Leads three cables (24, 10 and 10 thick) up through the oil-filled hollow joint on which a robot turns, and keeps the oil out. Datum: the base's seat for the joint's fixed reducer plate.

- Base: a bore of 106 from 34 to 4 below the datum, then a recess of 125 up to it.
- Fixed reducer plate: a bore of 116 from the datum to 36 above. Oil must not pass here.
- Above it a sleeve, also 116 inside, turns at 610 rpm up to 176.
- A lip seal for a shaft of 110 sits from 218 to 230 and turns round the pipe, ±185° at 86°/s.
- The casting that holds the seal turns with it. Below the seal, from 206 to 218, its opening is 112 across, as cast.
- The cables twist with the joint, and leave some way above the seal. A plastic bush for a bore of 96, pushed into each end of the pipe, guards them from its edges.
- 100 a year.

Oil can escape at two places: under the reducer plate, and at the top where the seal turns. The pipe is one turned piece of S355, 284 long, with its seal face ground.

The foot is 106.04, a press fit in the base. A flange of 124, 3.9 thick, lies in the recess and is trapped under the reducer plate with 0.1 to spare, so the pipe cannot climb.

A collar of 115.9 fills the plate's bore. Its groove is 110.3 across, which leaves 2.85 for an O-ring of 3.53, a squeeze of 19%. The O-ring stands out to 117.4 before the plate comes down over it, so the lower edge of the plate's bore needs a lead-in, opening to 119 over 4, or it shears the ring. The reducer's designer is asked for it; the plate still covers 2 of the flange all round. The collar ends at 24, below the turning sleeve; from there the pipe is 110, 3 clear of it all round, and fits the lip seal.

In the casting's opening below the seal the pipe has only 1 all round, less than a core may shift, so the casting could rub on it. The casting's designer is asked to bore that opening to 116 along with the seal's seat, which gives 3.

The bore of 96 takes the bushes and leaves the cables room to twist, with walls of 7, and of 5 at the foot. The pipe ends 20 above the seal.

The seal comes down over the pipe's top with the casting. An edge only broken 0.5, to 109, can catch and cut the lip, so the pipe's top has a smooth taper, from 110 to 104.5 over the last 8. It starts 12 above the seal, and leaves the bush an end face 3.75 wide.

The part in build123d (millimetres):

```python
"""Cable pipe. Its flange is trapped under the fixed reducer plate, in whose bore its O-ring keeps the oil.
z points up from the base's underside; the brief's datum, the base's seat for that plate, is at z = 250."""

import math
from types import SimpleNamespace as Sizes
from build123d import *

TIGHT = 0.04  # of a press fit
LEAD_IN = Sizes(high=1.5, angle=20)  # the cone over which a seal or a spline goes on
BASE = Sizes(face=250, cone=(730, 490), neck=404, shoulder=215, wall=18, rim=790, rim_t=30, foot=(140, 210), foot_at=388, foot_t=40, bolts=(420, 60), window=(170, 84), window_z=122, ceiling=216)
PIPE = Sizes(d=110, bore=96, seat=106, flange=(124, 4), collar=(116, 24), groove=(110.3, 258, 4.8), top=500, seal=(110, 130, 12), lead=2.75)  # lead: the height of the taper at the top, over which the seal comes down


def spun(points, plane=Plane.XY):
    """The solid that the section (r, z) gives round the plane's normal."""
    return Solid.revolve(Face(Wire.make_polygon([(r, 0, z) for r, z in points])), 360, Axis.Z).moved(plane.location)


def revolved(points, plane=Plane.XY, mode=Mode.ADD):
    add(spun(points, plane), mode=mode)


FEATURES = []


def noted(kind, plane, tools=(), **sizes):
    FEATURES.append(Sizes(kind=kind, plane=plane, **sizes))
    if tools:
        add(list(tools), mode=Mode.SUBTRACT)


def stepped(z0, steps, way, leads=None):
    """The line (r, z) along steps (diameter, to z), with its outer corners broken 0.5; way is 1 outside, -1 in a bore. leads: the height of the lead-in at each corner (diameter, z) that has one."""
    line, radii = [], [d / 2 for d, _ in steps]
    for k, (d, z1) in enumerate(steps):
        r = d / 2
        for z, inward in ((z0, 1), (z1, -1)):
            broken = d > 0 and (k - inward not in range(len(steps)) or way * (r - radii[k - inward]) > 0.9)
            lead = (leads or {}).get((d, z))
            high, long = (lead, round(lead / math.tan(math.radians(LEAD_IN.angle)))) if lead else (0.5, 0.5)
            line += [(r - high * way, z), (r, z + long * inward)][::inward] if broken else [(r, z)]
        z0 = z1
    return line


def turned(z0, outside, inside=None, leads=None):
    """A turned body along z; outside and inside are steps (diameter, to z) from z0."""
    inside = inside or [(0, outside[-1][1])]
    revolved(stepped(z0, outside, 1, leads) + stepped(z0, inside, -1, leads)[::-1])
    noted("turn", Plane.XY, z0=z0, outside=outside, inside=inside, leads=leads)


(flange, thick), (collar, high), (groove_d, z, wide) = PIPE.flange, PIPE.collar, PIPE.groove
with BuildPart() as pipe:
    turned(BASE.ceiling, [(PIPE.seat + TIGHT, BASE.face - thick), (flange, BASE.face - 0.1), (collar - 0.1, z), (groove_d, z + wide), (collar - 0.1, BASE.face + high), (PIPE.d, PIPE.top)], [(PIPE.bore, PIPE.top)], {(PIPE.d, PIPE.top): PIPE.lead})

result = pipe.part
```
